Eight bars carry the rear end of a sprayer's fan housing: a plastic ring round the blades, and a steel guard behind it. Design the bar; we use 2,400 a year.

The bars stand on a 4 mm steel plate, evenly on a circle of 830 mm, and reach 424 mm aft to the guard, which is 3 mm thick. M8 screws come through plate and guard into the bars' ends. The plastic ring slides over the bars and covers their last 258 mm. Ahead of it a second steel guard, 3 mm thick, slides over them too; it stands off the plate on steel tubes, 30 mm outside and 26 mm inside, round the bars' first 163 mm.

Ring and guards weigh about 20 kg; on rough ground count three times that, sideways. The blades run 5 mm inside the ring, so it must not sag onto them. Wet air with spray chemicals passes all day.

Stiffness sets the size, not strength. Three times 20 kg is about 600 N, or 75 N per bar. On a free length of 424 mm a 25 mm aluminium bar bends by 75 × 424³ / (3 × 69,000 × 19,200) = 1.4 mm, well inside the blades' 5 mm. A 16 mm bar would bend by more than 8. The stress at the root is only 21 MPa.

Round 6061-T6 bar doesn't rust and stays bare; how it withstands the chemicals is to be tested. It is sawn a little long, faced square to 424 mm on a lathe and tapped M8, 20 deep, at both ends; nothing else is machined. The saw alone won't do: an end 0.1 mm out of square tips the bar's far end by 0.1 × 424 / 25 = 1.7 mm, and the ring's holes leave only 0.25 mm all round. A 20 mm screw through the plate leaves 16 mm in the thread, twice its diameter, which aluminium wants.

The full 25 mm end face stands on the plate. The root's 32 Nm pries on the screw with about 2.5 kN, far below an M8's clamping force, so the joint stays shut. The plain outside lets the ring slide on from behind.

CAD program (FreeCAD, mm):

```python
"""Stay."""

import FreeCAD as App
import Part
from FreeCAD import Vector

Z = Vector(0, 0, 1)
PLATE = 4
TAIL_X = 1090
TUBE_H = 60
SHROUD_END = 1578
BACK_X = TAIL_X + TUBE_H
STAY_D = 25
STAY_TAP = 20


def rod(d, start, way, length):
    """Feature: a cylinder, or when cut a bore."""
    return Part.makeCylinder(d / 2, length, Vector(*start), way)


PLATE_FACE = BACK_X + PLATE

length = SHROUD_END - PLATE_FACE
stay = rod(STAY_D, (0, 0, 0), Z, length)
stay = stay.cut(rod(8, (0, 0, 0), Z, STAY_TAP))
stay = stay.cut(rod(8, (0, 0, length), -Z, STAY_TAP))

result = stay
Part.show(result)
```
